On a drone's deck, a camera mast and small sensor brackets share one rail along the centre line. Please design it. Zero is the centre of the middle crossbar's top face; y runs to the bow, mm.

Two crossbars support it, from y -6 to 6 and from y 116 to 136. Each has an M3 insert on the centre line, at y 0 and 130, and two 2.6 mm pins, 2.5 high, at x ±9 but 1 mm further aft, at y -1 and 129.

Mast and brackets grip a 45° dovetail: 26 wide at the neck up to z 4, 31 wide from z 6.5, crest at z 9. Brackets index with 3 mm pins in two rows 18 apart, at 10 pitch. The mast's shoe is 36 long, slides on from aft and must come to rest with its front at y 137; two set screws press on the crest at x ±13, y 133. Someone may pull the mast up with 40 N. Used in fresh water; 20 a year.

One rail per drone and a closed end make this a print, in PA12, lying flat on its seat.

The dovetail follows the brackets. It runs from y -20 to y 138, and at the bow it ends in a stop 4 mm thick that begins at y 137 and rises 5 mm above the crest. The mast slides against it and always lands in the same place, and a forward push goes into the stop instead of the set screws.

Two rows of 3.2 mm holes run along the rail at 10 mm pitch. I set their phase so that holes fall at y -1 and 129, and the crossbars' pins enter them from below; no separate pin holes are needed. The M3 screws pass at y 0 and 130 through the floor of a central channel, 4 mm thick, so their heads stay below the crest and the shoe slides over them.

CAD program (CadQuery, mm):

```python
"""Short rail, drawn along x with the bow at +x. Its x = 0 is the brief's y 59; z is the same."""

import cadquery as cq

M3_CLEAR = 3.4
BAR_PITCH = 130
HOLE_PITCH = 10
EDGE_H = 14
DECK_H, DECK_FLOOR, DECK_ROW, DECK_HOLE = 9, 4, 9, 3.2
DECK_SECTION = [(13, 0), (13, 4), (15.5, 6.5), (15.5, 8), (14.5, DECK_H), (11.5, DECK_H), (8, DECK_FLOOR)]
SHORT_L = 158
SHORT_Y = 59
MAST_Y = 119
SHOE_L = 36
MAST_STOP_T, MAST_STOP_H = 4, 14  # closes the short rail's bow end


def both_halves(half):
    return [*half, *[(-a, b) for a, b in reversed(half)]]


def make_rail(section, length, row, hole, screws):
    """A dovetail rail along x, its seat on z = 0, with two rows of holes for payloads."""
    return (
        cq.Workplane("YZ")
        .polyline(both_halves(section))
        .close()
        .extrude(length / 2, both=True)
        .copyWorkplane(cq.Workplane("XY"))
        .rarray(HOLE_PITCH, 2 * row, max(int((length - 4) / HOLE_PITCH), 2), 2)
        .circle(hole / 2)
        .cutBlind(EDGE_H)
        .copyWorkplane(cq.Workplane("XY"))
        .pushPoints([(x, 0) for x in screws])
        .circle(M3_CLEAR / 2)
        .cutBlind(EDGE_H)
    )


rail = make_rail(DECK_SECTION, SHORT_L, DECK_ROW, DECK_HOLE, (-SHORT_Y, BAR_PITCH - SHORT_Y))

# stop for the mast's shoe
stop = (
    cq.Workplane("YZ")
    .workplane(offset=MAST_Y + SHOE_L / 2 - SHORT_Y)
    .polyline(both_halves([*DECK_SECTION[:4], (DECK_SECTION[3][0] - 4, MAST_STOP_H)]))
    .close()
    .extrude(MAST_STOP_T)
)

result = rail.union(stop)
```
